Side wall for an equipment rack in a field robot: two walls to a rack, two racks to a robot, 80 a year.

The rack holds five cases, each 440 mm wide, 133 high and 505 deep behind its front panel. Datum: the deck's top. The cases' centres are at heights of 175, 335, 495, 655 and 815. The walls' inner faces stand 480 mm apart. Runners 4 mm thick and 440 long will be welded to them, centred 68.5 mm below each case's centre. Front and back frames of 5 mm steel join the walls' ends, 520 mm apart.

M8 threads in the deck lie 22 mm outside the inner face and 400 mm apart along the cases; rack and deck are both weldments, so allow 5 mm of error across. The bolts have captive washers, 24 mm across and 2 thick. The cases weigh 114 kg in all, half on each wall, with jolts of 5 g. Air must pass between the cases.

Each wall carries 57 kg, or 2.8 kN at 5 g. Sheet is ample for that, provided it can't buckle. I fold 2.5 mm DC01 into a channel 915 mm high, with 40 mm flanges turned outward. They stiffen the wall, leave the inside flat for the runners, and the lower one is the foot.

Five windows of 380 × 90 mm, level with the cases, let air through. Between them stay bands 70 mm high, and each runner is welded to the solid sheet below its case's window. Beside the windows two uprights of 70 mm remain, loaded to 2.8 kN / (2 × 70 × 2.5 mm²) = 8 MPa.

The foot has two slots of 11 × 19 mm, drawn out across the rack. An M8 bolt can move 5.5 mm either way in them, and takes up the error of both weldments. Everything is cut in the flat by laser before folding.

The model, in CadQuery:

```python
"""Rack side."""

import cadquery as cq

RACK_DEEP = 520
RACK_GAP = 480
RACK_H = 915
RACK_T = 2.5
RACK_SLOTS = [175 + 160 * k for k in range(5)]
RACK_WINDOW = (380, 90)
RACK_BOLT_X = 200
RACK_BOLT_Y = 262
RACK_BOLT_PLAY = 8
RACK_FOOT = 40
CLEAR = {3: 3.4, 4: 4.5, 4.8: 5.5, 5: 5.5, 6: 6.6, 8: 9, 10: 11, 12: 13.5}


def slots(d, span, at, play=4):
    """Holes along z, drawn out along y by the play, for the error of the weldments."""
    return (
        cq.Workplane("XY")
        .workplane(offset=span[0])
        .pushPoints(at)
        .slot2D(d + play, d, 90)
        .extrude(span[1] - span[0])
    )


def both(x, y):
    return [(x, y), (-x, y)]


def make_rack_side():
    """x along the cases, y outward, z up from the deck."""
    inside = (
        cq.Workplane("XY")
        .box(RACK_DEEP, RACK_FOOT, RACK_H - 2 * RACK_T, centered=(True, False, False))
        .edges("|X and <Y")
        .fillet(RACK_T)
        .translate((0, RACK_T, RACK_T))
    )
    windows = (
        cq.Workplane("XZ")
        .pushPoints([(0, z) for z in RACK_SLOTS])
        .rect(*RACK_WINDOW)
        .extrude(-RACK_T)
        .edges("|Y")
        .fillet(20)
    )
    return (
        cq.Workplane("XY")
        .box(RACK_DEEP, RACK_FOOT, RACK_H, centered=(True, False, False))
        .edges("|X and <Y")
        .fillet(2 * RACK_T)
        .cut(inside)
        .cut(windows)
        .cut(slots(CLEAR[10], (0, RACK_T), both(RACK_BOLT_X, RACK_BOLT_Y - RACK_GAP / 2), RACK_BOLT_PLAY))
    )


result = make_rack_side()
```
